- Fixes a steel needle tube in a polypropylene hub; it must carry a 69 N pull along the tube.
- Datum: the hub's syringe end, heights upward, hub upright.
- Tube: 1.10 mm outside, standing on a shoulder at 11.5, tip at 67. Its bore is open at the shoulder and must stay clear.
- Hub bore: 1.15 mm from 11.5 to 12.9, widening to 1.40 at 13.3, then 1.45 at 16.4 and 1.8 at the nose's end, 17.0.
- Six ring grooves, 0.035 mm deep at 0.5 pitch, lie between 13.3 and 16.3.
- The nose is 2.3 mm across at its end.
- At least 47.5 mm of tube must stay bare up to the tip.
- Side knocks bend the tube where it leaves its support.
- The hub is plasma-treated, the tube blasted and clean.
- Service at 5 to 50 °C, near water and ethanol.
- 50 million needles a year.

Polypropylene gives little adhesion, so this joint must lock by shape as well as stick. A liquid that sets hard in the grooves does that: a one-part, heat-cured medical epoxy, which stays thin until it reaches the oven.

It fills the hub's bore from the shoulder to the nose. In the lowest 1.4 mm it is only a film, 0.025 mm thick all round. Air escapes through that slit ahead of the resin, and capillarity should stop the resin at the shoulder, clear of the tube's bore.

Above the nose I add a bead, 1.5 mm high, from the full 2.3 mm down to the tube, with a convex flank of 4 mm radius. It lets the support fade out gradually where the tube bends. It ends at 18.5, leaving 48.5 mm bare.

The resin then grips 7.0 mm of tube: 69 N over 24 mm² is 2.9 MPa. The dose is about 5.7 mm³, metered under a forming cap that shapes the bead.

CAD program (CadQuery, mm):

```python
"""Adhesive. Cured epoxy in the hub's coordinates: the film in the guide, the fill of the well and the bead on the nose."""

from math import radians, tan
import cadquery as cq

TUBE_D = 1.1
HUB_LENGTH = 17
NOSE_D = 2.3
SEAT_Z = 11.5  # the shoulder on which the cannula stands
GUIDE_D = 1.15  # a slip fit: centres the tube, and lets the well's air out ahead of the resin
GUIDE_LENGTH = 1.4
FUNNEL_LENGTH = 0.4
WELL_D = 1.4
WELL_DRAFT = 0.5
KEY_COUNT = 6  # grooves into which the resin keys
KEY_PITCH = 0.5
KEY_W = 0.25
KEY_DEPTH = 0.035  # 5% on the diameter, the most that PP strips
GROOVE_FLOOR = 0.1
GROOVE_ROUND = 0.1
CUP_D = 1.8  # leads the tube in and takes the dose
CUP_DEPTH = 0.6
BEAD_H = 1.5
BEAD_SWELL = 4  # radius of the bead's flank
TUBE_R = TUBE_D / 2
FUNNEL_Z = SEAT_Z + GUIDE_LENGTH
WELL_Z = FUNNEL_Z + FUNNEL_LENGTH
CUP_Z = HUB_LENGTH - CUP_DEPTH


def grooves(radius, start_z, count, pitch, width, depth):
    """A row of ring grooves with sloping flanks as (r, z), in a wall of the given radius(z)."""
    section = [(0, -width / 2), (depth, -GROOVE_FLOOR / 2), (depth, GROOVE_FLOOR / 2), (0, width / 2)]
    middles = [start_z + (i + 0.5) * pitch for i in range(count)]
    return [(radius(z + dz) + dr, z + dz) for z in middles for dr, dz in section]


def well_r(z):
    return WELL_D / 2 + tan(radians(WELL_DRAFT)) * (z - WELL_Z)


def make_fill():
    """The resin around the tube inside the hub: guide bore, funnel, keyed glue well and cup."""
    keys = grooves(well_r, WELL_Z, KEY_COUNT, KEY_PITCH, KEY_W, KEY_DEPTH)
    # only the corners of the keys lie between the ends of the well
    key_corners = cq.selectors.BoxSelector((0, WELL_Z + 0.05, -1), (CUP_D, CUP_Z - 0.05, 1))
    section = (
        cq.Sketch()
        .polygon([
            (TUBE_R, SEAT_Z), (GUIDE_D / 2, SEAT_Z), (GUIDE_D / 2, FUNNEL_Z), (WELL_D / 2, WELL_Z),
            *keys, (well_r(CUP_Z), CUP_Z), (CUP_D / 2, HUB_LENGTH), (TUBE_R, HUB_LENGTH), (TUBE_R, SEAT_Z),
        ])
        .vertices(key_corners)
        .fillet(GROOVE_ROUND)
        .reset()
    )
    return cq.Workplane("XZ").placeSketch(section).revolve(360, (0, 0, 0), (0, 1, 0))


foot, top = (NOSE_D / 2, HUB_LENGTH), (TUBE_R, HUB_LENGTH + BEAD_H)
bead = (
    cq.Workplane("XZ")
    .moveTo(*top)
    .radiusArc(foot, BEAD_SWELL)
    .lineTo(TUBE_R, HUB_LENGTH)
    .close()
    .revolve(360, (0, 0, 0), (0, 1, 0))
)

result = make_fill().union(bead)
```
